- Clamps a keyed hub (a belt pulley or a mitre gear) against the shoulder of its 12 mm shaft.
- Held by an M4 × 10 cap screw in the shaft's end; the thread is 9 mm deep.
- The shaft ends 0.5 mm inside the hub's face.
- On the pulleys the washer lies in a recess 17 mm in diameter. The gears have more room.
- Screw force up to about 4 kN. The key carries the torque.
- Some places are greased, others dry.
- Four per robot arm, 4,000 a year, all alike.

To clamp the hub, the washer must bear on it and not on the shaft. The 0.5 mm gap at the shaft's end sees to that, so a flat disc is enough.

Its diameter is 16 mm: 0.5 mm clear all round in the 17 mm recess, and 2 mm of overlap on the hub round the 12 mm bore. That ring has about 80 mm² once the keyway is taken off, so 4 kN presses with 50 MPa, which an aluminium pulley also stands.

The thickness of 2.5 mm leaves 10 − 2.5 − 0.5 = 7 mm of screw in the thread, short of its bottom. The hole is 4.5 mm, normal clearance for M4.

S235 sheet is laser cut, tumbled and zinc plated. One size for all four places keeps the stock simple.

CAD program (FreeCAD, mm):

```python
"""End washer. Clamps a keyed hub against the shoulder of its shaft"""

import FreeCAD as App
import Part
from FreeCAD import Vector

CLEAR = {3: 3.4, 4: 4.5, 5: 5.5, 6: 6.6, 8: 9, 10: 11, 14: 15, 16: 18}
END_WASHER = (16, 2.5)

thick = END_WASHER[1]

piece = Part.makeCylinder(END_WASHER[0] / 2, thick)
piece = piece.cut(Part.makeCylinder(CLEAR[4] / 2, thick))

result = piece
Part.show(result)
```
